- Closes a toy robot's swivelling drive drum from below and keeps the wheel axle in it.
- Datum: floor z 0, drum axis; x along the travel, y along the axle.
- Drum: 36 mm across, open rim at z 4.6, turning in a 37 mm well that begins at z 7.8. Bosses at x ±11.5 end at z 6.5, with 1.8 mm holes upward.
- Axle: 2 mm, at z 8, in slots open downward, 2.3 mm wide at the mouth, in walls at y ±7.3 to ±9.1.
- Tyres: 16 mm across, at y ±9.6 to ±13.2; they must reach the floor.
- A crown gear of 10.8 mm turns on the axle between y 1.9 and 4.2.
- Keep at least 1 mm off the floor.
- When the robot is lifted, axle and wheels hang on this part; the floor load goes into the drum.
- 100,000 a year.

The load is only the weight of axle and wheels, so a 1.5 mm ABS disc is enough. It matches the drum's 36 mm and turns with it, just below the well.

Two openings of 15.6 x 4.6 mm let the tyres through with about 0.5 mm all round. Between them, two small posts rise into the axle's slots and end at z 6.9, 0.1 mm under the axle. They keep it in without rubbing.

The crown gear reaches down to z 2.6, which is 0.5 mm below the disc's underside. A bulge goes round it, hollowed to 11.4 mm across, with its bottom at z 1.3. That keeps dust off the teeth and stays clear of the floor.

Two tapping screws go up into the drum's bosses. Their heads sink into 4.8 mm wells, so nothing stands out below. The disc's upper face is the parting, and all draws straight.

The part in CadQuery (millimetres):

```python
"""Turret cover. Its two posts close the axle's slots."""

import cadquery as cq

THIN = 1.5
PIN_DRAFT = 0.6
CLEAR = 2.5
WELL = 4.8
WELL_BOSS = 7.4
MODULE = 0.5
AXLE_T = 16
AXLE_Z = 8
WHEEL_Y = 9.6
WHEEL_W = 3.6
DRUM_R = 18
DRUM_Z0 = 4.6
DRUM_SCREW_X = 11.5
AXLE_WALL = 7.3
AXLE_CROWN_SPAN = (-0.2, 1.3)


def crown_disc(teeth, span):
    return MODULE * teeth + 2 * span[1] + 0.2


screws = [(way * DRUM_SCREW_X, 0) for way in (-1, 1)]
top = cq.Workplane("XY", origin=(0, 0, DRUM_Z0))

cover = top.circle(DRUM_R).extrude(-THIN)
wheel_slots = (
    top.pushPoints([(0, way * (WHEEL_Y + WHEEL_W / 2 + 0.1)) for way in (-1, 1)])
    .rect(15.6, WHEEL_W + 1)
    .extrude(-THIN)
)
cover = cover.cut(wheel_slots)

posts = (
    top.pushPoints([(0, way * (AXLE_WALL + 0.9)) for way in (-1, 1)])
    .rect(2, 1.4)
    .extrude(AXLE_Z - 1.1 - DRUM_Z0)
)
bosses = top.pushPoints(screws).circle(WELL_BOSS / 2).extrude(6.5 - DRUM_Z0, taper=PIN_DRAFT)
cover = cover.union(posts).union(bosses)

# a bulge round the crown
bulge = (
    cq.Workplane("XY", origin=(0, 3, DRUM_Z0 - 1))
    .placeSketch(cq.Sketch().rect(12, 5.6).vertices().fillet(1.5))
    .extrude(1.3 - (DRUM_Z0 - 1), taper=10)
)
crown_room = (
    cq.Workplane("XZ", origin=(0, 1.5, AXLE_Z))
    .circle((crown_disc(AXLE_T, AXLE_CROWN_SPAN) + 0.6) / 2)
    .extrude(-(4.6 - 1.5))
)
cover = cover.union(bulge).cut(crown_room)

for d, z in ((WELL, 5.1), (CLEAR, 7)):
    cover = cover.cut(
        cq.Workplane("XY", origin=(0, 0, 2)).pushPoints(screws).circle(d / 2).extrude(z - 2)
    )

result = cover
```
